A water-jet lance on a sewer robot ends in a 14 mm tube, coned and threaded M14 x 1.5 left hand, and the spinning nozzle unit behind the jets begins with a coned M18 x 1.5 thread. This piece joins them at 2,550 bar, and a leak must show harmlessly. Both cones are 58° and seal 20.5 mm inside their ports at 7.5 mm diameter. The nozzle unit's face lies 93 mm ahead of this piece's rear end. A 19.9 mm sleeve round the tube reaches 20.5 mm into that end, to take bending off the tube. If the nozzle catches while it stands 151 mm off the axis on which the robot's head rolls, the roll drive's peak of 90 N·m presses 600 N sideways on it, 284 mm ahead of the rear end. Both threads are tightened by spanner. The shop builds 40 a year.

Pressure sets the wall. The water reaches only the stretch between the two cone seats. At its weakest, a 7.5 mm seat inside 24 mm, the combined stress is 1.73 × 255 × 10.2/9.2 = 489 MPa. Toughened 420 stainless bears that and resists the water. I turn it from bar.

The rear has a 20 mm socket, 22 deep, for the sleeve. Its wall to the 24 mm outside sees 170 N·m from a caught nozzle, or 242 MPa, which the toughened steel bears too. Behind the socket lies the M14 left-hand port. Towards the front the body widens to 27 mm, because the M18 thread needs the wall.

Both ports have 60° seats and a 6 mm bore that meets in the middle, so each is drilled from its own end. A 2 mm weep hole opens behind each thread, ahead of the seat, so a leaking cone drips and does not load the thread. Two spanner flats leave 24 mm across.

The part in OpenSCAD (millimetres):

```openscad
// Swivel adapter.

$fn = 96;

PITCH = 1.5;
PORT = 14;
PORT_L = 14;
SEAT_D = 7.5;
SEAT_DEPTH = 20.5;
WEEP_D = 2;
WEEP_DEPTH = 16.5;
PORT_BORE = 6;
SOCKET_D = 20;
SOCKET_L = 22;
SWIVEL_PORT = 18;
ADAPTER_FLATS = 69;
ADAPTER_U = 149;
SWIVEL_U = 242;
SEAT_TIP = SEAT_D / 2 / tan(30);
length = SWIVEL_U - ADAPTER_U;
eps = 0.01;

module up(z) {
    translate([0, 0, z]) children();
}

module flip() {
    rotate([180, 0, 0]) children();
}

module radial(r, angle, z) {
    rotate([0, 0, angle]) translate([r, 0, z]) rotate([0, 90, 0]) children();
}

// A round piece, from [diameter, z] pairs.
module round_piece(points) {
    rotate_extrude() polygon([for (p = points) [p[0] / 2, p[1]]]);
}

module drilled(d, depth) {
    up(-depth) cylinder(d = d, h = depth + eps);
}

module pointed(d, depth, cone = 0.18) {
    round_piece([[0, 0], [d, 0], [d, -depth], [0, -depth - cone * d]]);
}

// A blind thread, with its tap drill three pitches deeper, but 3 mm at most.
module tapped(d, depth) {
    core = d - PITCH;
    end = depth + min(3 * PITCH, 3);
    round_piece([
        [0, eps], [d, eps], [d, -depth], [core, -depth],
        [core, -end], [0, -end - 0.18 * core]
    ]);
}

// The cone has SEAT_D at seat_depth; the bore goes on to depth.
module cone_seat(seat_depth, depth) {
    up(-seat_depth)
        round_piece([[0, 4], [SEAT_D + 8 * tan(30), 4], [0, -SEAT_TIP]]);
    pointed(PORT_BORE, depth);
}

// For a tool that screws straight onto a coned end.
module water_port(depth, d = PORT) {
    tapped(d, PORT_L + 1);
    cone_seat(SEAT_DEPTH, depth);
}

difference() {
    round_piece([
        [0, 0], [23, 0], [24, 0.5], [24, 46],
        [27, 60], [27, length - 1], [25, length], [0, length]
    ]);

    flip() drilled(SOCKET_D, SOCKET_L);
    up(SOCKET_L) flip() water_port(length / 2 + 1 - SOCKET_L);  // left hand
    up(length) water_port(length / 2 + 1, SWIVEL_PORT);

    radial(12, 270, SOCKET_L + WEEP_DEPTH) drilled(WEEP_D, 7);
    radial(13.5, 270, length - WEEP_DEPTH) drilled(WEEP_D, 7);

    for (angle = [0, 180])  // spanner flats
        radial(14, angle, ADAPTER_FLATS)
            translate([-7, -15, -2]) cube([14, 30, 2]);
}
```
